Pulled by finger and thumb, this part turns the latch of a small network plug, then draws the plug out. Millimetres: y from the tip, z from the underside, x from the centreline.
- Latch uprights: front faces at y 47.2, x 2.35 to 3.9, top z 7.3; draw them back 1.4 at z 6.5.
- Plug's room: floor z 0.85, roof z 7.7. Slots to the rear: 1.55 wide, centred on x ±4.65, up to z 5.6.
- Stops: a wall at y 50.4 above the slots for the pull, the rear face at y 56.5 for the return.
- Cable, already wired: 4.2 across at z 4.25; its boot is 7.4 across to y 66.5.
- Floor window: y 41.7 to 47.2, 6 to 8.4 wide; cover its front half beside a latch 3.4 wide.
- Stay within 14 wide and z 10.5.
- 30 N pull, 70 °C, flame retardant, 200,000 yearly.

Because the cable is wired first, the tab must go on from above. It is a fork, open underneath, injection moulded in PA6 V0, which is stiff enough for thin arms.

The arms are 1.1 mm thick, in 1.55 mm slots. A yoke over the cable joins them and bears on the uprights at z 6.5. Cheeks on the arms meet the wall after 1.4 mm, so a harder pull goes into the plug and not the latch. Small ears meet the rear face on return. Prongs lie on the floor and cover the front of the window on each side of the latch.

Behind the plug the arms pass the boot with 0.4 mm to spare and slant up to a paddle, 18.5 x 13.6 mm. With 30 N pulled 5.9 mm above the arms' middle, their 4.55 mm height gives about 26 MPa.

The paddle is dished below and has six ribs on top for grip. It sits 2 mm above the cable, which has to bend aside for the finger.

The part in CadQuery (millimetres):

```python
"""SFP pull tab. A fork that is open underneath, so that it drops over the wired cable."""

from math import radians, tan
import cadquery as cq

SFP = dict(head_y=(47.5, 56.5), stroke=1.4)  # the plug's head, front to rear, and the tab's travel
JOINT_Z = 4.25  # the shells meet on the cable's axis
FLOOR = 0.85
DRAFT_OUT = 1
DRAFT_IN = 2
EDGE_R = 0.4
ROOM = 0.2
RIB_HIGH = 0.3
LATCH_Y = (47.2, 48.5)
HUB_Z = (0.95, 3)
PRONG_X, PRONG_Y, PRONG_Z = 2.3, (41.4, 44.7), 1.75
YOKE_LONG, YOKE_Z, CHEEK_Y = 2, (6.5, 7.5), 43.5
YOKE_END = LATCH_Y[0] + (YOKE_Z[0] - HUB_Z[1]) * tan(radians(DRAFT_OUT))
ARM_X, ARM_TOP, EAR_LONG, EAR_Z = (4.1, 5.2), 5.4, 2, -1.2
KNEE_Y, LANDING_Y = 59.5, (69, 71.5)  # each arm slants from its knee up to the paddle
PADDLE_Y, PADDLE_Z, PADDLE_WIDE, PADDLE_R, PADDLE_RIM, DISH_DEEP = (67.5, 86), (8.35, 9.75), 13.6, 3, 1.6, 0.5
PADDLE_RIBS, PADDLE_RIB_PITCH, PADDLE_RIB_WIDE = 6, 2.4, 1
SADDLE_Y = 50.4
LEG_D = 4.2


def span(pair):
    return pair[1] - pair[0]


def mid(pair):
    return sum(pair) / 2


def pad(wide, ys, zs, r):
    """A block with round corners."""
    return (
        cq.Workplane("XY", origin=(0, mid(ys), zs[0]))
        .rect(wide, span(ys))
        .extrude(span(zs))
        .edges("|Z")
        .fillet(r)
    )


rear = SFP["head_y"][1]
stop = [(SADDLE_Y - SFP["stroke"] - (z - JOINT_Z) * tan(radians(DRAFT_IN)), z) for z in (YOKE_Z[1], ARM_TOP)]

# arms: a cheek that stops on the wall at SADDLE_Y, an ear on the head's rear face, then past the boot up to the paddle
arm = (
    cq.Workplane("YZ")
    .workplane(offset=ARM_X[0])
    .polyline([
        (PRONG_Y[0], FLOOR), (rear, FLOOR), (rear, EAR_Z), (rear + EAR_LONG, EAR_Z), (KNEE_Y, FLOOR),
        (LANDING_Y[1], PADDLE_Z[0]), (LANDING_Y[0], PADDLE_Z[1]), (rear, ARM_TOP), *stop[::-1],
        (CHEEK_Y, YOKE_Z[1]), (PRONG_Y[0], PRONG_Z),
    ])
    .close()
    .extrude(span(ARM_X))
)
# prongs that cover the window on each side of the latch
prong = cq.Workplane("XY", origin=(PRONG_X, PRONG_Y[0], FLOOR)).box(
    ARM_X[0] - PRONG_X, span(PRONG_Y), PRONG_Z - FLOOR, centered=False
)
arm = arm.union(prong)
tab = arm.union(arm.mirror("YZ"))

# the yoke arches over the cable and pulls the latch's uprights
yoke = cq.Workplane("XY", origin=(0, YOKE_END - YOKE_LONG / 2, mid(YOKE_Z))).box(
    2 * ARM_X[0], YOKE_LONG, span(YOKE_Z)
)
leg = (
    cq.Workplane("XZ", origin=(0, SADDLE_Y, JOINT_Z))
    .circle((LEG_D + 3 * ROOM) / 2)
    .extrude(SADDLE_Y - PRONG_Y[1])
)
tab = tab.union(yoke).cut(leg)

# the paddle, dished for a fingertip
paddle = pad(PADDLE_WIDE, PADDLE_Y, PADDLE_Z, PADDLE_R).faces(">Z").edges().fillet(EDGE_R)
dish = pad(
    PADDLE_WIDE - 2 * PADDLE_RIM,
    (LANDING_Y[1] + 1, PADDLE_Y[1] - PADDLE_RIM),
    (PADDLE_Z[0], PADDLE_Z[0] + DISH_DEEP),
    PADDLE_R - 1,
)
tab = tab.union(paddle).cut(dish)

# ribs for the thumb on its outer face
rib = (
    cq.Workplane("XY", origin=(0, PADDLE_Y[1] - PADDLE_RIM, PADDLE_Z[1]))
    .placeSketch(cq.Sketch().rect(PADDLE_WIDE - 2 * PADDLE_RIM, PADDLE_RIB_WIDE).vertices().fillet(EDGE_R))
    .extrude(RIB_HIGH, taper=30)
)
for k in range(PADDLE_RIBS):
    tab = tab.union(rib.translate((0, -k * PADDLE_RIB_PITCH, 0)))

result = tab
```
